Copper dust and chips must be kept off the ball screw of a driven stop by a 1,335 mm long cover that is held only at its two ends, because the carriage's arms travel out through a slot below it on both sides. Heights count from the stop's underside: the arms fill the slot up to 49 mm, the carriage's body is 54 mm wide and 62 mm high, the ball nut's flange at its end reaches 64 mm, and outside the cover the arms rise again from 42 mm off the middle. Each end block offers M4 screws at ±35 mm, 56 mm up, reaching 8.5 to 10 mm in; the yearly need is 400.

With no support along its length, the cover has to be a stiff section that spans the whole stop. An extrusion gives that shape directly, and each cover then needs only sawing, straightening and four tapped holes.

Its side walls start at 50 mm, 1 mm above the passing arms, and are 10 mm thick so that the M4 threads fit in their ends. At 80 mm overall it stays 2 mm inside the arms. Inside, 60 mm of width and a roof underside at 65 mm leave 3 mm around the carriage's body, but only 1 mm over the ball nut's flange. The roof is 3 mm thick, with sloping edges that shed chips.

Under its own 1.7 kg it sags at most 0.5 mm, which the 1 mm gaps over arms and nut allow only if the cover is straight. As extruded, such a length may bow by 1 mm or more and would then rub, so each cover must be pressed straight to 0.3 mm over its length before it is tapped; sag and bow then take 0.8 mm at most. A hand leaning on the middle with 100 N could bow it by up to 5 mm onto the carriage. It is a dust cover, not an armrest, and I accept that limit.

The model, in CadQuery:

```python
"""Long stop cover."""

import cadquery as cq

SIDES = (-1, 1)
PITCH = {3: 0.5, 4: 0.7, 5: 0.8, 6: 1, 8: 1.25, 10: 1.5, 12: 1.75, 16: 2, 24: 3, 42: 4.5}
STOP_W = 80
STOP_H = 68
STOP_WALL = 10
STOP_SLOT = (40, 50)
STOP_ROOF = 3
STOP_FLANGE_X = -30
STOP_END_T = 16
STOP_ROOM = 1335
STOP_CORNERS = [(s * 35, 56) for s in SIDES]


def tap_drill(d, pitch):
    return round(d - pitch, 1)


def threaded(d, pitch, depth, x, way):
    """Blind threads from x along way (1 or -1); the tap drill goes two pitches further."""
    plane = cq.Workplane("YZ", origin=(x, 0, 0)).pushPoints(STOP_CORNERS)
    thread = plane.circle(d / 2).extrude(way * depth, combine=False)
    drill = plane.circle(tap_drill(d, pitch) / 2).extrude(way * (depth + 2 * pitch), combine=False)
    return thread.union(drill)


def blind(d, length, x, way):
    """Tapped holes that end in the metal, for screws with their heads at x."""
    pitch = PITCH[d]
    return threaded(d, pitch, length + 2 * pitch, x, way)


def long_edges(body, z):
    """The edges along the cover at a height."""
    return body.edges("|X").filter(lambda edge: abs(edge.Center().z - z) < 0.01)


inner = STOP_W / 2 - STOP_WALL
half = [
    (inner, STOP_H - STOP_ROOF),
    (inner, STOP_SLOT[1]),
    (STOP_W / 2, STOP_SLOT[1]),
    (STOP_W / 2, STOP_H - 6),
    (STOP_W / 2 - 10, STOP_H),
]

cover = (
    cq.Workplane("YZ")
    .polyline(half + [(-y, z) for y, z in reversed(half)])
    .close()
    .extrude(STOP_ROOM)
)
cover = long_edges(cover, STOP_H - STOP_ROOF).fillet(3)
cover = long_edges(cover, STOP_SLOT[1]).fillet(0.5)

cover = cover.cut(blind(4, 40, STOP_FLANGE_X, 1))
cover = cover.cut(blind(4, 20, STOP_ROOM + STOP_END_T - 4.5, -1))

result = cover
```
